Sand must be kept out of the upper bearing of a rover arm's turning base, and one guard a year will do it. Heights are from the base plate's top: a fixed round flange, 103 mm across and 7 mm thick, stands on the plate with six screw heads reaching 12 mm, all inside a 101.5 mm circle; above it a 74 mm collar turns from 16 mm up, and a turning plate, only 86 mm wide across its flats, passes over at 23.3 mm. The guard carries no load, must touch nothing that turns, and works in sun at 40 °C.

The turning plate is narrower than the flange, so sand can fall straight down beside it. A plain ring would leave the bearing open from above, and the guard therefore needs a roof as well as a wall.

It is a cup with a hole in its roof, printed in PETG, which keeps its shape in the sun. The 103.3 mm bore slips over the flange with 0.3 mm of play and is bonded there, clear of the screw heads. The wall is 3.35 mm thick.

The roof is 3 mm thick and closes in to 77 mm. That leaves 1.5 mm round the turning collar and 1 mm under the turning plate, a narrow path with a corner in it. It slows sand but does not seal, so the bearing needs its own seals.

It prints with the roof flat on the bed, so no support is needed.

The model, in OpenSCAD:

```openscad
// Yaw skirt. z is the height above the ground; the base plate's top is at z = 421.03.

$fn = 240;

SKIRT_D = 110;
SKIRT_H = 22.2;
TURRET_Z = 444.3;
HOUSING_FLANGE = 103;

edge = 0.6;  // lead-in chamfer on the outer corners

top = TURRET_Z - 1;
start = top - SKIRT_H;
lip_z = TURRET_Z - 4;

outer_r = SKIRT_D / 2;
flange_r = (HOUSING_FLANGE + 0.3) / 2;
lip_r = 77 / 2;

// Half of the turned section.
module half_section() {
    polygon([
        [outer_r - edge, start],
        [outer_r, start + edge],
        [outer_r, top - edge],
        [outer_r - edge, top],
        [lip_r + edge, top],
        [lip_r, top - edge],
        [lip_r, lip_z + edge],
        [lip_r + edge, lip_z],
        [flange_r, lip_z],
        [flange_r, start + edge],
        [flange_r + edge, start]
    ]);
}

module skirt() {
    rotate_extrude() half_section();
}

skirt();
```
